- Job: the body of an anti-drip valve that hangs under a drone's arm and feeds a twin spray head.
- Datum: where the level and upright axes cross, z up, sizes in mm.
- Inlet: a hose fitting with an M6 stud 5 long, sealing on a face at x = -15.
- Diaphragm: 15 across, on a face at x = 16. At rest it shuts a central port; its rim is clamped by a cap with internal thread M16 x 1, 5 long.
- Spray head: a swivel nut M16 x 1.5, sealing at z = -24.
- Hanger: an M6 stud 9 long enters from above, shoulder at z = 20. It is unscrewed for service.
- Liquid: up to 3.5 bar, farm chemicals, fine solids.
- Vibration, knocks in handling.
- 800 a year.

Liquid must reach the diaphragm's centre and leave from around it, so the body needs a tube within a chamber. That is awkward to machine but simple to mould: four straight cores, one from each open end, form every passage. Acetal stands the chemicals and holds a thread.

The inner tube ends at x = 16 as the valve's seat, with a 4 mm port. The chamber round it is 11.8 mm across at its mouth, inside the M16 x 1 thread, which leaves 2.1 mm of wall before the thread is cut. At 3.5 bar the liquid pushes on the cap with 0.35 x 109 = 38 N. The outlet drops from the chamber to z = -24 and widens on the way.

The hanger is unscrewed in service, and plastic threads would wear. So the 15 mm top boss has an 8.1 mm hole for a melted-in brass M6 insert. The inlet's M6 thread is tapped 7 mm deep after moulding.

The model, in build123d:

```python
"""Valve body."""

from build123d import *

DOWN = (Align.CENTER, Align.CENTER, Align.MAX)
VALVE_TOP, VALVE_END, VALVE_INLET, VALVE_FOOT = 20, 16, -15, -24
INLET_TAP = 7
STEM_INSERT, STEM_HOLE, STEM_BOSS = 9.5, 8.1, 15  # for an M6 heat-set insert
VALVE_THREAD = (16, 1)
FOOT_THREAD = (16, 1.5)


def half_section(outside, inside=None):
    """Half the section of a round piece, to be revolved about Z."""
    inside = inside or [(0, outside[0][1]), (0, outside[-1][1])]
    with BuildSketch(Plane.XZ) as sketch:
        Polygon(*[p for p in outside if p[0]], *inside[::-1], align=None)
    return sketch.sketch


def bore(d, depth):
    """A hole down from the current locations."""
    Cylinder(d / 2, depth, align=DOWN, mode=Mode.SUBTRACT)


def facing(at, way):
    return Location(Plane(at, z_dir=way))


def round_body(outline, way, inside=None):
    """A round body (radius, distance) about the axis that points this way from the origin."""
    with BuildPart() as body:
        revolve(half_section(outline, inside), Axis.Z)
    return facing((0, 0, 0), way) * body.part


def valve_bores():
    """The inlet runs through a tube to a seat under the diaphragm."""
    chamber = round_body([(5.6, -3), (5.9, VALVE_END)], (1, 0, 0), [(3.6, -3), (3.3, VALVE_END)]) + round_body([(1.7, -3), (2, VALVE_END)], (1, 0, 0))
    inlet = round_body([(1.7, 3), (2, -VALVE_INLET - INLET_TAP - 2), (2.5, -VALVE_INLET - INLET_TAP - 2), (2.5, -VALVE_INLET)], (-1, 0, 0))
    outlet = round_body([(2.4, 4.4), (2.5, 9), (4.4, 11), (4.8, -VALVE_FOOT)], (0, 0, -1))
    stud = round_body([(STEM_HOLE / 2, VALVE_TOP - STEM_INSERT - 1.5), (STEM_HOLE / 2, VALVE_TOP)], (0, 0, 1))
    return {"+X": chamber, "-X": inlet, "-Z": outlet, "+Z": stud}


tap = True

with BuildPart() as body:
    add(round_body([(5.8, VALVE_INLET), (5.8, -7), (VALVE_THREAD[0] / 2, -5), (VALVE_THREAD[0] / 2, VALVE_END)], (1, 0, 0)))
    add(round_body([(FOOT_THREAD[0] / 2, VALVE_FOOT), (FOOT_THREAD[0] / 2, -13), (5.2, -8), (5.2, 6.5), (STEM_BOSS / 2, 10), (STEM_BOSS / 2, VALVE_TOP)], (0, 0, 1)))
    for core in valve_bores().values():
        add(core, mode=Mode.SUBTRACT)
    if tap:
        with Locations(facing((VALVE_INLET, 0, 0), (-1, 0, 0))):
            bore(6, INLET_TAP)

result = body.part
```
